Two sliders run on 50 mm square galvanised steel posts with 5 mm corner radii, and this part is the bearing at the top of each. From the post's axis, the slider's inner faces lie at 58 mm on three sides and 55 mm on the fourth, toward +x, where the post's face has a row of 16 mm holes, 100 mm apart; four tie rods with 10 mm ends, shouldered 12 mm below the slider's lid, stand at (±48, ±48), and one of the sliders also hangs ballast on four 10 mm sleeves at (±14, ±44). The post pushes sideways with up to 270 N at 57 mm/s, and with 760 N at a standstill when somebody leans on the machine; nobody will oil it, film dust is about, and the machines take 500 a year.

Dry sliding on zinc at low speed suits HDPE. The post's flat is 40 mm wide, which gives 40 x 12 = 480 mm², but a 16 mm hole that stands level with the plate takes 172 mm² of it. On the 308 mm² left, 270 N is 0.88 MPa in motion and 760 N is 2.5 MPa at rest, which this plastic bears easily.

The plate is 12 mm thick, level with the rods' shoulders, so the lid's bolts clamp steel on steel and do not squeeze it. The window is 50.8 mm square: 0.4 mm of play a side lets it pass zinc runs. Its corners have a 4.5 mm radius, smaller than the post's, so the flats carry the load.

Outside, it clears the slider by 0.3 mm. All eight holes are 10.2 mm and go into every piece, so one part serves both sliders. The tie holes leave only 1.6 mm of edge on the 55 mm side. It is milled from sheet in one set-up.

CAD program (CadQuery, mm):

```python
"""Upper guide."""

import cadquery as cq

POST = 50
SLIDER = 120
SHELL_T = 2
WALL_T = 5
GUIDE_T = 12  # level with the tie rods' shoulders
WALL_X = SLIDER / 2 - WALL_T
GUIDE_PLAY = 0.4
TIE_AT = 48
GUIDE_HOLE = 10.2
INNER_BALLAST_Y = 44
INNER_BALLAST_X = 14
TIES = [(i * TIE_AT, j * TIE_AT) for i in (-1, 1) for j in (-1, 1)]
BALLAST_BOLTS = [(i * INNER_BALLAST_X, j * INNER_BALLAST_Y) for j in (-1, 1) for i in (-1, 1)]


def pierce(body, d, spots):
    """Holes right through, along z."""
    return body.faces(">Z").workplane(origin=(0, 0, 0)).pushPoints(spots).hole(d)


def post_window(thickness, play, r):
    side = POST + 2 * play
    return cq.Workplane("XY").rect(side, side).extrude(thickness).edges("|Z").fillet(r)


def guide_plug():
    """The plate, 0.3 clear of the slider's inner faces."""
    half = SLIDER / 2 - SHELL_T - 0.3
    x1 = WALL_X - 0.3
    return (
        cq.Workplane("XY")
        .center((x1 - half) / 2, 0)
        .rect(x1 + half, 2 * half)
        .extrude(GUIDE_T)
        .edges("|Z")
        .fillet(4)
    )


guide = guide_plug().cut(post_window(GUIDE_T, GUIDE_PLAY, 4.5))
guide = pierce(guide, GUIDE_HOLE, TIES + BALLAST_BOLTS)

result = guide
```
